Background: in a robot head a bearing block carries a vertical shaft. This piece closes the block's top and holds the motor that turns the shaft by a belt.

Datum: shaft axis on the block's top face; x right, y back.
- Block top 36 mm wide, M3 at x ±14, y ±14. Bearing bore 28 mm; a wave washer in it needs 100 N from above. A 16.5 mm collar turns through the middle.
- A stop ring, 23.1 mm bore, 37 mm outside and 2 mm thick, turns on top about the shaft. Its vane, 12 mm wide, reaches 27.5 mm from the axis. Two 3 mm pins stop it there, at (−6.5, 20) and (−20.3, −5.3), with about 61 N. A dog on the shaft turns above the ring, its underside 7.5 mm over the block.
- A 42 mm motor, with a 22 mm pilot and four M3 holes 31 mm apart, hangs below at x 58.6. It moves 5 mm inward to fit the belt and 1.5 mm outward to tension it.
- Room: x −30 to 88, y from −28, but only from −25 near both ends, where screw bosses stand. A switch stands at x ±3.5 from y 23 backward.

Make 300 a year.

One milled 6061-T6 plate, 5 mm thick, does three jobs: it loads the bearings, guides the stop ring and carries the motor.

- **Bearings:** four countersunk M3 screws pull it down on the wave washer. Their heads lie flush, since the ring turns over them. An 18 mm bore clears the collar.
- **Ring:** it turns on a spigot 23 mm across and 2.2 mm high, so 0.1 mm loose in the bore and 0.2 mm taller than the ring.
- **Pins:** each is pressed into the full 5 mm. The rear edge at y 22.3 would leave only 0.8 mm beside the rear pin, so an ear runs back to y 27.5 there. The ear ends at x −5, clear of the switch.
- **Motor:** four slots and an oblong pilot opening, each 6.5 mm longer than wide, give the whole 5 + 1.5 mm of travel.

The plate is 106.6 mm long, which leaves about 5 mm or more at both ends of the room.

The model, in build123d:

```python
"""R plate. The origin is on the shaft's axis, 172 mm below the brief's datum: the block's top face lies at z 172."""

import math
from functools import cache
from build123d import *

R_TRAVEL = 270
R_OVERRUN = 5
TIGHT = 0.02
NEMA17 = 42
NEMA17_HOLES = 31
NEMA17_PILOT = 22
HEAD_Y = 440
HEAD_Z = 480
SHAFT_AT = (-29, -80)
R_BLOCK_Z = (94, 172)
R_PLATE_T = 5
R_CENTRES = 58.6
R_SLACK = (-5, 1.5)
R_PLATE_SCREW = 14
R_PLATE_TOP = R_BLOCK_Z[1] + R_PLATE_T
RING_SPIGOT = (23, 2.2)
RING_LUG = (15.5, 5)
RING_VANE = (27.5, 12)
DOG_FINGER = (18, 6)
STOP_PIN = (21, 3)
VANE_END = 87
RING_SWING = 2 * (R_TRAVEL + R_OVERRUN) - 360 + 2 * math.degrees(math.asin((DOG_FINGER[1] + RING_LUG[1]) / 2 / RING_LUG[0]))
VANE_ANGLE, PIN_LEAD = VANE_END - RING_SWING / 2, math.degrees(math.asin((RING_VANE[1] + STOP_PIN[1]) / 2 / STOP_PIN[0]))
UP = (0, 0, 1)
LEFT = (-1, 0, 0)
RIGHT = (1, 0, 0)
BACK = (0, 1, 0)
BOTH = (-1, 1)


def facing(point, way, x_dir=None):
    """A place whose z points the given way."""
    return Plane(origin=point, x_dir=x_dir or (BACK if way in (LEFT, RIGHT) else RIGHT), z_dir=way).location


WORLD = Location()
HEAD = Pos(0, HEAD_Y, HEAD_Z)
R_AXIS = HEAD * Pos(*SHAFT_AT, 0)
STOP_PINS = [R_AXIS * Rot(0, 0, VANE_ANGLE + s * (RING_SWING / 2 + PIN_LEAD)) * Pos(STOP_PIN[0], 0, R_BLOCK_Z[1]) for s in BOTH]
PITCH = {3: 0.5, 4: 0.7, 5: 0.8, 6: 1, 8: 1.25, 10: 1.5}
CLEARANCE = {3: 3.4, 4: 4.5, 5: 5.5, 6: 6.6}
COUNTERBORE = {3: 6.5, 4: 8, 5: 10, 6: 11}
CUT = Mode.SUBTRACT


def outline(points):
    return Face(Wire.make_polygon(points))


def strip(x, y, r=0, mode=Mode.ADD):
    """A rectangle between two edges along each axis of a sketch."""
    with Locations((sum(x) / 2, sum(y) / 2)):
        size = abs(x[1] - x[0]), abs(y[1] - y[0])
        RectangleRounded(*size, r, mode=mode) if r else Rectangle(*size, mode=mode)


def about(size, middle=0):
    return middle - size / 2, middle + size / 2


def grid(across, along, *rest):
    """The corners of a bolt rectangle."""
    return [(x, y, *rest) for x in about(across) for y in about(along)]


def boss(points, way, d, length):
    with Locations(*(facing(p, way) for p in points)):
        Cylinder(d / 2, length, align=(Align.CENTER, Align.CENTER, Align.MIN))


def bore(points, way, d, depth, lead_in=0):
    """Holes into the face that looks the given way."""
    with Locations(*(facing(p, way) for p in points)):
        Cylinder(d / 2, depth, align=(Align.CENTER, Align.CENTER, Align.MAX), mode=CUT)
        if lead_in:
            Cone(d / 2, d / 2 + lead_in, lead_in, align=(Align.CENTER, Align.CENTER, Align.MAX), mode=CUT)


def window(point, way, size, r, depth):
    """A rounded opening into the face that looks the given way."""
    with BuildSketch() as shape:
        SlotOverall(max(size), min(size), rotation=90 * (size[1] > size[0])) if 2 * r >= min(size) else RectangleRounded(*size, r)
    extrude(facing(point, way) * shape.sketch, -depth, mode=CUT)


def turned(profile, mode=Mode.ADD):
    revolve(Plane.XZ * outline(profile), Axis.Z, mode=mode)


def spun(profile):
    with BuildPart() as piece:
        turned(profile)
    return piece.part


def corner(shape, *points):
    """The vertices of a sketch that lie at these points."""
    return [v for v in shape.vertices() if any(math.dist((v.X, v.Y), p) < 0.01 for p in points)]


@cache
def tapping(m, depth, blind):
    """The room that a tap leaves, plain at the major diameter; a blind hole ends in its core drill's point."""
    core, floor = round(m - PITCH[m], 1) / 2, depth + 2 * PITCH[m]
    with BuildPart() as room:
        turned([(0, 0), (m / 2, 0), (m / 2, -depth), *([(core, -depth), (core, -floor), (0, -floor - 0.6 * core)] if blind else [(0, -depth)])])
    return room.part


def dowel_seats(dowels, home, d, depth, blind=False):
    """Reamed holes that grip these dowels; a blind one ends in its drill's point."""
    r = (d - TIGHT) / 2
    room = spun([(0, 0), (r + 0.3, 0), (r, -0.3), (r, -depth), (0, -depth - 0.6 * r * blind)])
    with Locations(*(home.inverse() * place for place in dowels)):
        add(room, mode=CUT)


class Screws:
    """One pattern of screws. It places them, and gives the pieces that they join their holes and threads.
    points: where the heads bear, in each of the frames; way: where the heads look."""

    KINDS = {"Cap": "ISO4762", "Button": "ISO7380", "Flat": "ISO10642", "Set": "ISO4026"}
    patterns = []

    def __init__(self, kind, m, length, way, points, frames=(WORLD,), body="frame"):
        self.kind, self.m, self.length, self.each = kind, m, length, len(points)
        self.piece, self.standard = f"{kind} screw M{m}x{length}", f"{self.KINDS[kind]} M{m}x{length}"
        self.places = [frame * facing(p, way) for frame in frames for p in points]
        self.bodies = [b for b in ([body] * len(frames) if isinstance(body, str) else body) for _ in points]
        before = sum(len(s.places) for s in self.patterns if s.piece == self.piece)
        self.names = [f"{self.piece}-{before + k + 1}" for k in range(len(self.places))]
        self.patterns.append(self)

    @classmethod
    def all(cls, *size):
        return [place for s in cls.patterns if (s.kind, s.m, s.length) == size for place in s.places]

    def within(self, part, home):
        """The screws that reach a piece, as that piece sees them."""
        box, near = part.part.bounding_box(), []
        for place in (home.inverse() * p for p in self.places):
            ends = [tuple((place * Pos(0, 0, z)).position) for z in (1, -self.length)]
            if all(min(a, b) < high and max(a, b) > low for a, b, low, high in zip(*ends, box.min, box.max)):
                near.append(place)
        return near

    def holes(self, part, home=WORLD, grip=None, sunk=0, access=None):
        """Clearance holes, with the head's countersink, or its counterbore reaching sunk above the head's seat."""
        m, clear = self.m, CLEARANCE[self.m] / 2
        with Locations(*self.within(part, home)):
            Cylinder(clear, grip or self.length, align=(Align.CENTER, Align.CENTER, Align.MAX), mode=CUT)
            if self.kind == "Flat":
                Cone(clear, 1.12 * m, 1.12 * m - clear, align=(Align.CENTER, Align.CENTER, Align.MAX), mode=CUT)
            if sunk:
                Cylinder((access or COUNTERBORE[m]) / 2, sunk, align=(Align.CENTER, Align.CENTER, Align.MIN), mode=CUT)

    def threads(self, part, home=WORLD, through=None):
        """Tapped holes: blind, or right through a wall that ends within this depth under the head."""
        room = tapping(self.m, through or self.length + math.ceil(3 * PITCH[self.m] + 0.5) / 2, not through)
        with Locations(*self.within(part, home)):
            add(room, mode=CUT)

    def points(self, home=WORLD):
        return [tuple((home.inverse() * p).position) for p in self.places]


R_PLATE_SCREWS = Screws("Flat", 3, 12, UP, grid(2 * R_PLATE_SCREW, 2 * R_PLATE_SCREW, R_PLATE_TOP), [R_AXIS], "slide")


@cache
def make_r_plate():
    # Presses the wave washer on the upper bearing, carries the stop ring on a spigot and the R motor in slots
    top, half, middle, run = R_PLATE_TOP, NEMA17 / 2, R_CENTRES + sum(R_SLACK) / 2, R_SLACK[1] - R_SLACK[0]
    left, right, ear = -STOP_PIN[0] - 4, R_CENTRES + half + 2, (-5, 27.5)
    with BuildPart() as plate:
        with BuildSketch(Plane.XY.offset(R_BLOCK_Z[1])) as plan:
            strip((left, right), (-half, half + 1.3), 5.5)
            strip((left, ear[0]), (0, ear[1]), 2.2)
            fillet(corner(plan, (ear[0], half + 1.3)), 2.2)
        extrude(amount=R_PLATE_T)
        boss([(0, 0, top)], UP, *RING_SPIGOT)
        bore([(0, 0, top + RING_SPIGOT[1])], UP, 18, R_PLATE_T + RING_SPIGOT[1])
        window((middle, 0, top), UP, (NEMA17_PILOT + 0.4 + run, NEMA17_PILOT + 0.4), 12, R_PLATE_T)
        for x, y in grid(NEMA17_HOLES, NEMA17_HOLES):
            window((middle + x, y, top), UP, (CLEARANCE[3] + run, CLEARANCE[3]), 2, R_PLATE_T)
        R_PLATE_SCREWS.holes(plate, R_AXIS)
        dowel_seats([pin * Pos(0, 0, R_PLATE_T) for pin in STOP_PINS], R_AXIS, STOP_PIN[1], R_PLATE_T)
    return plate.part


result = make_r_plate()
```
